A porcelain lamp holder should disappear inside a metal sleeve. Taking the sleeve's seat as datum, the holder with its card liner is 33.6 mm across and its top is 43.7 mm up; an M10 pipe comes through the seat, and a nut-like mount on it clamps the sleeve down. An M3 earth screw passes at 12.5 mm from the axis, at 45°, since the sleeve must be earthed. A wire coil stands 25.8 mm from the axis. The holder warms up with a 40 W bulb for hours. Make 100 a year.

It needs a thin round wall with a floor that can be clamped and earthed. A tube with a soldered floor would put a joint into the earth path, so I spin it in one piece from soft brass C260 sheet, 0.8 mm thick, over a solid mandrel. At 100 a year that tool is cheap.

The sleeve is 36 mm across and 44 mm high. Inside it measures 34.4 mm, which leaves 0.4 mm all round the liner, and its edge stands 0.3 mm above the holder, so no porcelain shows from the side. The coil stays almost 8 mm away.

The corner at the floor has an inside radius of 1.6 mm, two sheet thicknesses, so the metal flows round without tearing. The floor has a 10.5 mm hole for the pipe, which also centres the blank for spinning, and a 3.4 mm hole for the earth screw. The outside gets a green patina and lacquer; the floor stays bare where it is clamped.

The part in CadQuery (millimetres):

```python
"""Socket sleeve."""

import math
import cadquery as cq

PIPE_CLEAR = 10.5
EARTH_R = 12.5
EARTH_ANGLE = 45
PAN_CLEAR = 3.4
SLEEVE_D, SLEEVE_H, SLEEVE_T = 36, 44, 0.8
SLEEVE_FILLET = 1.6  # inside the cup


def polar(r, angle):
    return r * math.cos(math.radians(angle)), r * math.sin(math.radians(angle))


EARTH_AT = polar(EARTH_R, EARTH_ANGLE)

sleeve = (
    cq.Workplane("XY")
    .circle(SLEEVE_D / 2)
    .extrude(SLEEVE_H)
    .faces("<Z")
    .edges()
    .fillet(SLEEVE_FILLET + SLEEVE_T)
    .faces(">Z")
    .shell(-SLEEVE_T)
)

sleeve = (
    sleeve.copyWorkplane(cq.Workplane("XY"))
    .circle(PIPE_CLEAR / 2)
    .moveTo(*EARTH_AT)
    .circle(PAN_CLEAR / 2)
    .cutThruAll()
)

result = sleeve
```
